- A removable bearing housing for the rear end of a worm shaft. It closes the end of a gear case.
- Datum: the case's rear face, distances outwards along the shaft.
- Case: 52 mm bore, open to this face.
- Shaft: 20 mm, ending at 33. It runs in a bush 26 mm outside, from −15 to 10.
- Thrust bearings, 35 mm outside: one presses on the carrier at −32, the other from 10 to 20. A 32 mm lock nut follows.
- A rubber cap for a 42 mm seat covers nut and shaft end.
- Room beside the shaft's axis: a wall at 31 mm on one side and at 37 mm on the other. The machine's table lies 48.5 mm below.
- Thrust: up to 22 kN either way, when the crank is forced against a stop.
- Grease inside, coolant outside.
- Make 40 a year.

All the worm's thrust ends in this part, in both directions. One thrust bearing runs on its inner end, the other in a 36 mm recess at its outer end, with the bush between them. Worm, bearings and carrier therefore go in and come out as one unit.

A 52 mm spigot, 32 mm long, centres it in the case. The flange is 15 mm thick and 90 mm across, which stays 3.5 mm above the machine's table. A full disc would hit both side walls, so two flats cut it to 56 mm, 3 mm clear of the nearer wall.

That leaves metal above and below for two M10 screws, 35 mm from the axis. At 22 kN each carries 11 kN, or 11,000/58 = 190 MPa.

A boss 42 mm across and 5 mm long takes the rubber cap. The flange is sealed with liquid gasket: beside the bore its flats leave a land only 2 mm wide, and between bare faces coolant would creep in there. The bead runs unbroken round the spigot, inside the screw holes, and is laid afresh whenever the carrier has been out. The carrier is turned from C45, so that spigot and bush seat run true, and blackened against rust.

The model, in CadQuery:

```python
"""Carrier. z runs outwards along the shaft, with the case's rear face at z = 190; x points up."""

import cadquery as cq

SLIP = 0.03
STEP_X = 190
INPUT_X = 138
DRIVE_BORE = 52
CARRIER_X = INPUT_X + 20
CARRIER_END = STEP_X + 20
CARRIER_FLATS, CARRIER_SCREW_R, CARRIER_BOSS = 56, 35, (42, 5)
CARRIER_FACE = CARRIER_END - CARRIER_BOSS[1]
EDGE = 0.5

spigot_r = (DRIVE_BORE - SLIP) / 2
flange_r = 90 / 2
boss_r = CARRIER_BOSS[0] / 2

# (radius, z) outlines, with their edges broken
outside = [
    (spigot_r - EDGE, CARRIER_X),
    (spigot_r, CARRIER_X + EDGE),
    (spigot_r, STEP_X),
    (flange_r - EDGE, STEP_X),
    (flange_r, STEP_X + EDGE),
    (flange_r, CARRIER_FACE - EDGE),
    (flange_r - EDGE, CARRIER_FACE),
    (boss_r, CARRIER_FACE),
    (boss_r, CARRIER_END - EDGE),
    (boss_r - EDGE, CARRIER_END),
]
inside = [
    (11 + EDGE, CARRIER_X),
    (11, CARRIER_X + EDGE),
    (11, CARRIER_X + 17 - EDGE),
    (11 + EDGE, CARRIER_X + 17),
    (13, CARRIER_X + 17),
    (13, CARRIER_END - 10 - EDGE),
    (13 + EDGE, CARRIER_END - 10),
    (18, CARRIER_END - 10),
    (18, CARRIER_END - EDGE),
    (18 + EDGE, CARRIER_END),
]

carrier = (
    cq.Workplane("XZ")
    .polyline(outside + inside[::-1])
    .close()
    .revolve(360, (0, 0, 0), (0, 1, 0))
)

# flats; they leave a 2 mm land beside the bore, sealed with liquid gasket on fitting
carrier = carrier.intersect(
    cq.Workplane("XY", origin=(0, 0, CARRIER_X))
    .rect(100, CARRIER_FLATS)
    .extrude(CARRIER_END - CARRIER_X)
)

# screws
carrier = (
    carrier.copyWorkplane(cq.Workplane("XY", origin=(0, 0, CARRIER_FACE)))
    .pushPoints([(CARRIER_SCREW_R, 0), (-CARRIER_SCREW_R, 0)])
    .hole(11, CARRIER_FACE - STEP_X)
)

result = carrier
```
